When a drone's arm folds, its wires must flex in a free loop and not at their plug. Design the fixed point that the loop starts from.

It stands on the hub's top plate, taken as datum height, and is held by one countersunk M3 screw from below that reaches about 5.5 mm above the plate. The plug is 17 mm away, and its wires leave it 10.6 mm above the plate. Two power wires of 2.8 mm and one signal wire of 2.4 mm are tied here with a 2.5 mm cable tie and go on upward into the loop. The tie must not creep up or down as the arm is folded, day after day. A canopy closes the space about 65 mm above the plate. Quantity: 480 a year.

The wires have to turn from level to upright between plug and tie. I put the tie 25 mm above the plate, so they climb some 14 mm over the 17 mm distance and bend gently.

The part is then a plain post, 6 mm across and 30 high, turned from 6061 bar. A groove 3 mm wide and 0.5 deep takes the 2.5 mm tie, and its shoulders stop the tie from creeping. Above the groove 3.5 mm of post remains, with a 1 mm chamfer at the top so that the wires don't rub on a sharp rim.

The groove's own two rims are rounded to 0.2 mm, because the tie presses the wires right onto them. Square rims could cut the insulation as the loop flexes, and plus and minus would then short through the post. Both rims must also be left free of burrs; 0.3 mm of straight shoulder remains to hold the tie.

An M3 thread 8 mm deep in the foot takes the screw with room to spare. The canopy is far above, which leaves the loop its space.

The model, in build123d:

```python
"""Harness post. A folding arm's wires are tied to its groove, so that the fold bends their free loop and not their solder or their plugs."""

from build123d import *

PITCH = {2.5: 0.45, 3: 0.5, 5: 0.8}
SPACER_THREAD = 8
POST_D = 6
HITCH_L = 30
HITCH_GROOVE = (5, 3)
HITCH_ROUND = 0.2  # on the groove's rims, which the tie presses the wires onto; leave them free of burrs
HITCH_TIE_Z = 25
FLIP = Rot(180, 0, 0)


def turned(profile):
    """The half section (radius, z) of a round piece."""
    with BuildSketch(Plane.XZ) as section:
        with BuildLine():
            Polyline(*profile, close=True)
        make_face()
    return section.sketch


def tap_drill_depth(d, thread):
    return thread + 2 * PITCH[d]


def blind_thread(d, thread):
    """What a blind tapped hole takes away, from z = 0 down."""
    r, deep = (d - PITCH[d]) / 2, tap_drill_depth(d, thread)
    with BuildPart() as hole:
        revolve(turned([(0, 0), (d / 2, 0), (d / 2, -thread), (r, -thread), (r, -deep), (0, -deep - 0.6 * r)]), Axis.Z)
    return hole.part


r, groove = POST_D / 2, HITCH_GROOVE[0] / 2
low, high = (HITCH_TIE_Z + s * HITCH_GROOVE[1] / 2 for s in (-1, 1))
with BuildPart() as post:
    revolve(turned([(0, 0), (r - 0.3, 0), (r, 0.3), (r, low), (groove, low), (groove, high), (r, high), (r, HITCH_L - 1), (r - 1, HITCH_L), (0, HITCH_L)]), Axis.Z)
    fillet(post.edges().filter_by(GeomType.CIRCLE).group_by(SortBy.RADIUS)[-1].sort_by(Axis.Z)[1:3], HITCH_ROUND)  # of the four widest circles, the groove's two
    with Locations(FLIP):
        add(blind_thread(3, SPACER_THREAD), mode=Mode.SUBTRACT)

result = post.part
```
